An electric motor stands on two of these, one shape for left and right, so 40,000 a year are needed for use in dust and hose-down. Measured from the machine's base and the middle of the bolt line, 12 mm holes for the customer's bolts lie at ±70 mm along; the motor's pads rest 27 mm up, with M8 threads at ±36 mm along and 32.5 mm inboard, and each pad ends in an upright flank, 3 mm high, 24.5 mm inboard. The part may reach 30 mm outboard of the bolt line and 43 mm inboard, where the motor's fins hang to 16 mm above the base; belt pull lifts one M8 screw with up to 0.85 kN, and the motor's peak torque adds 0.51 kN, shared by the two screws.

The load must drop 27 mm, to bolts that lie further out and further apart than the screws. A380, die cast, gives a hollow, ribbed shape at 40,000 a year; sole, seat and lip are then milled, which sets the height.

The seat is 6 mm thick and stands on ribs and end walls of 4 mm or more. The two outer bays admit the M8 screws from below. The worst screw pulls 850 + 510 / 2 = 1,105 N, and round a 16 mm washer that shears the seat at 1,105 / (π × 16 × 6) = 4 MPa.

A 2 mm lip bears on the pads' flanks and sets the foot square. Gussets run down from the seat to both ends, behind low lands that leave the bolt heads free. The middle of the sole is relieved by 2.5 mm, so that the foot bears only round its bolts. The relief is 102 mm long and runs 1 mm past each end wall's outside; one of 98 mm stops 1 mm short, which leaves a strip 1 mm wide on the base there. Between the relief and each bolt's pocket, a rim 3.1 mm wide still bears. Both ends are alike, so a half turn serves the other side.

CAD program (CadQuery, mm):

```python
"""Foot."""

from math import radians, tan
import cadquery as cq

HEIGHT = 112
HOLES_ACROSS = 190
HOLES_ALONG = 140
FOOT_HOLE = 12
DRAFT = 1.5
DIE_STOCK = 0.6
CLEAR = {3: 3.4, 4: 4.5, 5: 5.5, 6: 6.6, 8: 9}
FIN_PITCH = 12.5
FINS_A_SIDE = 5
PAD_FACE = 85
PAD_FLANK = 70.5
PAD_HOLE_X, PAD_HOLE_Y = 36, FINS_A_SIDE * FIN_PITCH
FOOT_L, FOOT_T, FOOT_TOE, FOOT_HEEL = 180, 13, 17, -25
SEAT_L, SEAT_IN, SEAT_OUT, SEAT_Z = 100, -42, -20, HEIGHT - PAD_FACE
FOOT_WALL, SOLE_RELIEF, LIP_H, LIP_Y = 4, 2.5, 2, PAD_FLANK - HOLES_ACROSS / 2
SEAT_T, FOOT_SCREW_Y = 6, PAD_HOLE_Y - HOLES_ACROSS / 2


def slope(length, angle=DRAFT):
    return length * tan(radians(angle))


def block(length, width, corner, z0, z1, taper=DRAFT):
    """A rounded block that has its size at z0 and narrows toward z1."""
    face = cq.Sketch().rect(length, width).vertices().fillet(corner)
    return cq.Workplane("XY", origin=(0, 0, z0)).placeSketch(face).extrude(z1 - z0, taper=taper)


def peg(d, z0, z1, taper=DRAFT):
    """A round boss or core pin that has its diameter at z1 and widens toward z0."""
    return (
        cq.Workplane("XZ")
        .polyline([(0, z0), (d / 2 + slope(abs(z1 - z0), taper), z0), (d / 2, z1), (0, z1)])
        .close()
        .revolve(360, (0, 0), (0, 1))
    )


FOOT_BOLTS = [(x * HOLES_ALONG / 2, 0) for x in (-1, 1)]
FOOT_SCREWS = [(x * PAD_HOLE_X, FOOT_SCREW_Y) for x in (-1, 1)]


def foot_outside():
    half, seat, top = FOOT_L / 2, SEAT_L / 2, SEAT_Z + DIE_STOCK
    right = [(seat, SEAT_IN), (seat, FOOT_HEEL), (half, FOOT_HEEL), (half, FOOT_TOE)]
    plan = (
        cq.Sketch()
        .polygon([*right, *[(-x, y) for x, y in right[::-1]], right[0]])
        .vertices("not >Y")
        .fillet(2)
        .reset()
        .vertices(">Y")
        .fillet(3)
        .reset()
    )
    foot = cq.Workplane("XY", origin=(0, 0, -DIE_STOCK)).placeSketch(plan).extrude(top + DIE_STOCK, taper=DRAFT)
    for x in (-1, 1):  # room for the bolts
        foot = foot.cut(block(60, 60, 2, top, FOOT_T).translate((x * (seat + 30), FOOT_HEEL + FOOT_WALL + 30, 0)))
    back = (  # the sloping back
        cq.Workplane("YZ")
        .polyline([(SEAT_OUT, top), (FOOT_TOE - 2, FOOT_T), (FOOT_TOE, FOOT_T), (FOOT_TOE, top)])
        .close()
        .extrude(half, both=True)
    )
    gusset = (  # the gussets' slopes
        cq.Workplane("XZ")
        .polyline([(seat + 1, top), (half - 4, FOOT_T), (half, FOOT_T), (half, top)])
        .close()
        .extrude(-SEAT_IN, both=True)
    )
    # the lip that lies against the pads and sets the foot square
    lip = block(SEAT_L - 2, SEAT_OUT - LIP_Y + DIE_STOCK, 1, top, SEAT_Z + LIP_H, 5).translate(
        (0, (LIP_Y - DIE_STOCK + SEAT_OUT) / 2, 0)
    )
    return foot.cut(back).cut(gusset).cut(gusset.mirror("YZ")).union(lip)


def foot_casting():
    seat, low = SEAT_L / 2, -DIE_STOCK
    # three bays between two ribs
    bay_y = FOOT_TOE - FOOT_WALL - 32
    side_bay = block(20, 64, 3, low, SEAT_Z, 2).translate((PAD_HOLE_X, bay_y, 0))
    bays = block(44, 64, 3, low, SEAT_Z, 2).translate((0, bay_y, 0)).union(side_bay).union(side_bay.mirror("YZ"))
    hollow = bays.intersect(
        cq.Workplane("YZ")
        .polyline(
            [
                (2 * SEAT_IN, low),
                (FOOT_TOE, low),
                (FOOT_TOE, FOOT_T - 5.5),
                (SEAT_OUT - 2, SEAT_Z - SEAT_T + 2),
                (SEAT_OUT - 4, SEAT_Z - SEAT_T),
                (2 * SEAT_IN, SEAT_Z - SEAT_T),
            ]
        )
        .close()
        .extrude(seat, both=True)
    )
    pocket = (  # round a bolt's boss
        block(FOOT_L / 2 - seat - 2 * FOOT_WALL, FOOT_TOE - FOOT_HEEL - 2 * FOOT_WALL, 3, low, FOOT_T - 5, 3)
        .translate((0, (FOOT_TOE + FOOT_HEEL) / 2, 0))
        .cut(peg(FOOT_HOLE + 7, FOOT_T, low, 3))
        .faces(">Z")
        .edges()
        .fillet(1)
    )
    # the sole's relief runs out past the end walls, so that they stay off the base
    foot = foot_outside().cut(hollow).cut(block(SEAT_L + 2, 3 * -SEAT_IN, 2, low, SOLE_RELIEF, 10))
    for x, y in FOOT_BOLTS:
        foot = foot.cut(pocket.translate((x, y, 0)))
    return foot


above_sole = cq.Workplane("XY").box(2 * FOOT_L, 2 * FOOT_L, HEIGHT, centered=(True, True, False))
above_seat = (
    cq.Workplane("XY")
    .box(FOOT_L, FOOT_L, FOOT_T, centered=(True, False, False))
    .translate((0, LIP_Y - FOOT_L, SEAT_Z))
)

result = (
    foot_casting()
    .intersect(above_sole)
    .cut(above_seat)
    .copyWorkplane(cq.Workplane("XY", origin=(0, 0, SEAT_Z + LIP_H)))
    .pushPoints(FOOT_BOLTS)
    .hole(FOOT_HOLE)
    .pushPoints(FOOT_SCREWS)
    .hole(CLEAR[8])
)
```
